The hub of our display robot needs a beam that carries two blade groups on slides, with the servo that moves them in the middle.

Datum: spin axis; x right, z up; the part lies across the axis.
- Servo: case 40.4 x 20, standing upright from z -30.3 to 10.1, reaches into the part from behind. Its four screws, 3.5 mm, are at x ±5, z 14.65 and -34.85.
- Slides: one rail a side, M2 screws at x 21, 36 and 51, z -13.5.
- Through the part, at z 0, pass an 8 mm shaft and a 6 mm sleeve on each side. Fully open they stand at x 60 and 41; both travel 15.4 mm inward.
- Two end caps are screwed on at x ±50, z 11, with 2.9 mm screws. They lie on the part's top edge at z 15.5, from x ±10.5 outward, and a strap crosses between them at z 18.5.
- Each group hangs forward and twists its side with 0.56 N m.
- When the groups have rolled and closed, they pass at x ±70.

One a year.

All the interfaces lie in one plane, so this is a flat plate: 4 mm aluminium 5052, laser-cut, tapped M2 for the rails and anodised.

Shaft and sleeve travel on the same line, so one slot a side serves both. It runs from x 23 to 60 between centres and is 8.4 wide, 0.2 mm clear round the shaft.

The slot also weakens the arms. They are 35.5 mm high, and the slot leaves strips of 15.8 and 11.3 mm. Counted as separate strips, each short enough to lose 0.63 × 4 mm of its width, they have a torsion constant of (27.1 - 5.04) × 4³ / 3 = 471 mm⁴, so 560 N mm gives 560 × 4 / 471 = 4.8 MPa. The rails stiffen it further.

The arms end at x ±67, inside the groups' path at 70. Round the servo the window has 0.25 mm of play on each side, with 4.75 mm of plate left beside it. Below the arms the plate runs down to z -41 to take the lower servo screws.

The weakest place is there, beside the window. The upper and lower screws, 49.5 mm apart, hold each side's twist with 560 / 49.5 = 11.3 N. At the arm's lower edge, 14.85 mm above the lower screws, that bends the 4.75 mm strip with 168 N mm. Its section modulus is 4.75 × 4² / 6 = 12.7 mm³, so it sees 13 MPa; 5052-H32 yields at about 190.

Between the end caps the plate rises to z 18.3, 0.2 mm under the strap. The inside corners at its foot miss the caps: their 1 mm radius runs out to x ±11, and at x ±10.5 it stands 0.13 mm above the edge on which the caps should lie. These two corners must be cut with a radius of 0.5 mm, which ends at x ±10.5.

CAD program (CadQuery, mm):

```python
"""Cross plate, drawn flat: x and y are the brief's x and z, from the spin axis; the thickness runs along z, forward from the rear face."""

import cadquery as cq

GROUP_OFFSET = 60  # spin axis to each roll axis, fully spread
CRANK_RADIUS, LINK_LENGTH = 14, 27
PIN_X = CRANK_RADIUS + LINK_LENGTH  # slider's pin, fully spread
CLEAR = {2: 2.4, 2.2: 2.5, 2.9: 3.2, 3: 3.4, 3.5: 3.9, 4: 4.5, 5: 5.5}
STANDARD = dict(length=40.4, width=20, ears=54.5, ear_t=2.5, pitch=49.5, across=10, hole=4.4, up=10, down=16, axis=10.1, boss=13, boss_h=1.6, spline=5.9, teeth=25, spline_h=3.8, screw=3)
SERVO_PLAY = 0.25  # round a case in its window
CROSS_T = 4
CROSS_HALF = 67
CROSS_Z = (-20, 15.5)
RAIL_Z = -13.5
RAIL_X = 36
RAIL_PITCH = 15
COLLAR_D = 8
CAP_TOP = 18.5
CAP_SCREW = (50, 11)
BRACKET_BOTTOM = -41


def both(half):
    return -half, half


def pair(x, other):
    return [(-x, other), (x, other)]


def symmetric(half):
    """An outline from its +x half."""
    return half + [(-x, v) for x, v in reversed(half) if x]


def case_span(servo, play=SERVO_PLAY):
    """The case's ends along its length, from the output's axis."""
    return servo["axis"] - servo["length"] - play, servo["axis"] + play


def ear_holes(servo):
    """(along, across) of each ear hole, from the output's axis."""
    middle = servo["axis"] - servo["length"] / 2
    return [(middle + a, b) for a in both(servo["pitch"] / 2) for b in both(servo["across"] / 2)]


SPREAD_EARS = [(b, a) for a, b in ear_holes(STANDARD)]
RAIL_HOLES = [RAIL_X + k * RAIL_PITCH for k in (-1, 0, 1)]

slot_x = (PIN_X - 18, GROUP_OFFSET)
case = case_span(STANDARD)
plate = (
    cq.Workplane("XY")
    .polyline(symmetric([(10, BRACKET_BOTTOM), (15, -33), (15, CROSS_Z[0]), (CROSS_HALF, CROSS_Z[0]), (CROSS_HALF, CROSS_Z[1]), (10, CROSS_Z[1]), (10, CAP_TOP - 0.2)]))
    .close()
    .extrude(CROSS_T)
    .edges("|Z")
    .fillet(1)
    .faces(">Z")
    .workplane(origin=(0, 0, CROSS_T))
    .pushPoints([(0, sum(case) / 2)])
    .rect(STANDARD["width"] + 2 * SERVO_PLAY, case[1] - case[0])
    .cutThruAll()
    .pushPoints(pair(sum(slot_x) / 2, 0))
    .slot2D(slot_x[1] - slot_x[0] + COLLAR_D + 0.4, COLLAR_D + 0.4)
    .cutThruAll()
    .pushPoints([p for x in RAIL_HOLES for p in pair(x, RAIL_Z)])
    .hole(2)  # M2
    .pushPoints(SPREAD_EARS)
    .hole(CLEAR[3.5])
    .pushPoints(pair(*CAP_SCREW))
    .hole(CLEAR[3])
)

result = plate
```
